A small switch has to stand beside a swinging arm, above a steel pan. This part holds it there. Datum: the front one of two M5 threads in the pan's top; x to the right, y to the rear, z up.

- The second thread is at y 15.
- The switch's left side is flat and lies at x 17. Its two M4 threads are at y −3, z 59 and 89.
- The switch must be set 2 mm forward or back, then stay put under a push of 15.4 N.
- The arm slants up above the switch, from y −18, z 135 to y 32, z 210, with its left edge at x 24; an upright tail runs down from its lower end to z 63. In use the arm swings 5° forward about y 45, z 226, and its slant then starts at y −26, z 141. Loose wires on the left should be kept off most of it up to z 160.
- A bundle of wires runs front to rear at z 32 and needs a hold.
- 400 a year.

A foot on the pan and an upright against the switch make an angle, cut by laser from 3.04 mm mild steel, bent once and plated.

The foot is 27 mm long and 42 wide. Its two slots for the M5 bolts are 4 mm longer than they are wide, which gives 2 mm of setting each way. The upright's right face lies at x 17, with two 4.5 mm holes for the switch's screws.

Above the switch the upright goes on as a rounded head. It leans to the rear with the arm and reaches about 178 mm over the pan, so it screens most of the lower part of the arm's slant from the wires; the arm's upright tail stands in front of the post below the head, uncovered. Once the arm has swung forward, a head whose front edge ran straight up from the foot, at y −17, would screen only about a quarter of the slant up to z 160. So from z 130 up the front edge lies 10 mm farther forward, at y −27, just ahead of the slant's start at y −26, and the head screens most of that stretch then too. As the laser cuts it from the same blank, this guard costs no extra piece.

Two slots of 6 × 3 mm, 12 apart about z 32, take a cable tie round the bundle.

CAD program (build123d, mm):

```python
"""Economizer post: it holds the small switch, and its head screens part of the arm from wires. Its upright's right face lies at x = 0; the brief's datum, the front M5 thread, lies at x = -17, y = 179, z = 66."""

import math
from build123d import *

SHEET, SHEET_R = 3.04, 3.2
BOARD = 3.2  # thickness of the switch's back plate
FOLD = SHEET + SHEET_R  # from a sheet's outer corner to the end of its bend
CLEAR = {3: 3.4, 4: 4.5, 5: 5.5, 6: 6.6, 8: 9, 10: 11, 12: 13.5}  # clearance holes, ISO 273 medium
PAN_TOP = 66
TIE_SLOT, TIE_BRIDGE = (6, 3), 12  # a pair of slots takes a cable tie
SHAFT_Y = 224
SHAFT_Z = 292
SQUARE = 25.4
ARM_X = -97
ARM_W = 22
ARM_ANGLE = 34
ARM_L = 90
ARM_DROP = 152
SWITCH_SETTING = 4  # the foot's slots are so much longer than they are wide
ECONOMIZER_MOUTH = -4.2
ECONOMIZER_SCREWS = [(15, -15), (15, 15)]
ECONOMIZER_POST_Y, ECONOMIZER_FOOT, ECONOMIZER_FOOT_BOLT_Y, ECONOMIZER_TIE = (162, 204), 27, (179, 194), (183, 98)
ECONOMIZER_POST_HEAD = [(214, 200, 10), (214, 218, 10), (176, 248, 15), (152, 230, 15), (152, 190, 10), (162, 180, 10)]  # its front edge lies 10 before the foot's, to screen the arm when it has swung forward
ECONOMIZER_BACK = ECONOMIZER_MOUTH - BOARD
RIGHT = (1, 0, 0)
LEFT = (-1, 0, 0)
REAR = (0, 1, 0)
UP = (0, 0, 1)
ECONOMIZER_POST_X = ARM_X - ARM_W / 2 + ECONOMIZER_BACK
ECONOMIZER_FOOT_POINTS = [(ECONOMIZER_POST_X - ECONOMIZER_FOOT + 10, y) for y in ECONOMIZER_FOOT_BOLT_Y]
ON_FLOOR = (Align.CENTER, Align.CENTER, Align.MIN)


def sin(degrees):
    return math.sin(math.radians(degrees))


def cos(degrees):
    return math.cos(math.radians(degrees))


def outline(corners):
    """A flat face through corners (u, v), or (u, v, radius) where they are rounded."""
    points, turns, edges = [Vector(c[0], c[1]) for c in corners], [], []
    for k, (corner, point) in enumerate(zip(corners, points)):
        radius = corner[2] if len(corner) > 2 else 0
        back, on = (points[k - 1] - point).normalized(), (points[(k + 1) % len(points)] - point).normalized()
        half = back.get_angle(on) / 2
        run = radius * cos(half) / sin(half) if radius else 0
        turns.append((point + back * run, point + (back + on).normalized() * (radius / sin(half) - radius) if radius else None, point + on * run))
    for (start, middle, end), (following, _, _) in zip(turns, turns[1:] + turns[:1]):
        if middle is not None:
            edges.append(Edge.make_three_point_arc(start, middle, end))
        if (following - end).length > 1e-6:
            edges.append(Edge.make_line(end, following))
    face = Face(Wire(edges))
    return face if face.normal_at().Z > 0 else -face


def folded(path, thickness, radius):
    """The corners of a bent strip's section: path runs along one face, with the metal on its left; a point may carry its own inside radius."""
    points = [Vector(p[0], p[1]) for p in path]
    ways = [(b - a).normalized() for a, b in zip(points, points[1:])]
    lefts = [Vector(-way.Y, way.X) for way in ways]
    near, far = [], []
    for k, point in enumerate(points):
        before, after = lefts[max(k - 1, 0)], lefts[min(k, len(lefts) - 1)]
        across = point + (before + after) * (thickness / (1 + before.dot(after)))
        turn, inside = before.cross(after).Z, path[k][2] if len(path[k]) > 2 else radius
        radii = (0, 0) if abs(turn) < 1e-9 else (inside + thickness, inside) if turn > 0 else (inside, inside + thickness)
        near.append((point.X, point.Y, radii[0]))
        far.append((across.X, across.Y, radii[1]))
    return near + far[::-1]


def rectangle(u, v, radius=0):
    """The corners of a rectangle from u[0] to u[1] and v[0] to v[1]."""
    return [(u[0], v[0], radius), (u[1], v[0], radius), (u[1], v[1], radius), (u[0], v[1], radius)]


def about(size, middle=0):
    return middle - size / 2, middle + size / 2


def along_x(corners, x, mode=Mode.ADD):
    """Extrudes a sketch in y, z from x[0] to x[1]."""
    extrude(Plane.YZ.offset(x[0]) * outline(corners), amount=x[1] - x[0], dir=RIGHT, mode=mode)


def along_y(corners, y, mode=Mode.ADD):
    """Extrudes a sketch in x, z from y[0] to y[1]."""
    extrude(Plane.XZ.offset(-y[0]) * outline(corners), amount=y[1] - y[0], dir=REAR, mode=mode)


def along_z(corners, z, mode=Mode.ADD):
    """Extrudes a sketch in x, y from z[0] to z[1]."""
    extrude(Plane.XY.offset(z[0]) * outline(corners), amount=z[1] - z[0], dir=UP, mode=mode)


def facing(point, way):
    """A place at the point whose z points that way."""
    return Plane(origin=point, z_dir=way).location


def bosses(diameter, length, way, points, mode=Mode.ADD):
    with Locations(*[facing(point, way) for point in points]):
        Cylinder(diameter / 2, length, align=ON_FLOOR, mode=mode)


def holes(diameter, depth, way, points):
    bosses(diameter, depth, way, points, Mode.SUBTRACT)


def tie_slots(place, thickness=SHEET):
    """Two slots through the sheet under this place, for a tie round a bundle that runs along its x."""
    with Locations(*[place * Pos(0, y, 0) for y in about(TIE_BRIDGE)]):
        Box(TIE_SLOT[0], max(TIE_SLOT[1], round(thickness)), thickness, align=(Align.CENTER, Align.CENTER, Align.MAX), mode=Mode.SUBTRACT)


def setting_slots(points, z):
    """Slots along y for the M5 bolts in a switch's foot."""
    for x, y in points:
        along_z(rectangle(about(CLEAR[5], x), about(CLEAR[5] + SWITCH_SETTING, y), CLEAR[5] / 2), z, Mode.SUBTRACT)


SHAFT = Pos(0, SHAFT_Y, SHAFT_Z)
ECONOMIZER_AT = SHAFT * Pos(ARM_X - ARM_W / 2, -SQUARE / 2 - ARM_L * sin(ARM_ANGLE), -ARM_DROP)
ECONOMIZER_SCREW_POINTS = [(ECONOMIZER_AT * Pos(ECONOMIZER_BACK - SHEET, *at)).position for at in ECONOMIZER_SCREWS]

(front, rear), fold = ECONOMIZER_POST_Y, PAN_TOP + FOLD
with BuildPart() as post:
    along_y(folded([(-ECONOMIZER_FOOT, PAN_TOP), (0, PAN_TOP), (0, fold)], SHEET, SHEET_R), ECONOMIZER_POST_Y)
    along_x([(front, fold), (rear, fold), (rear, 175, 10), *ECONOMIZER_POST_HEAD], (-SHEET, 0))
    holes(CLEAR[4], SHEET, LEFT, [(0, point.Y, point.Z) for point in ECONOMIZER_SCREW_POINTS])
    setting_slots([(x - ECONOMIZER_POST_X, y) for x, y in ECONOMIZER_FOOT_POINTS], (PAN_TOP, PAN_TOP + SHEET))
    tie_slots(Plane(origin=(0, *ECONOMIZER_TIE), x_dir=REAR, z_dir=RIGHT).location)

result = post.part
```
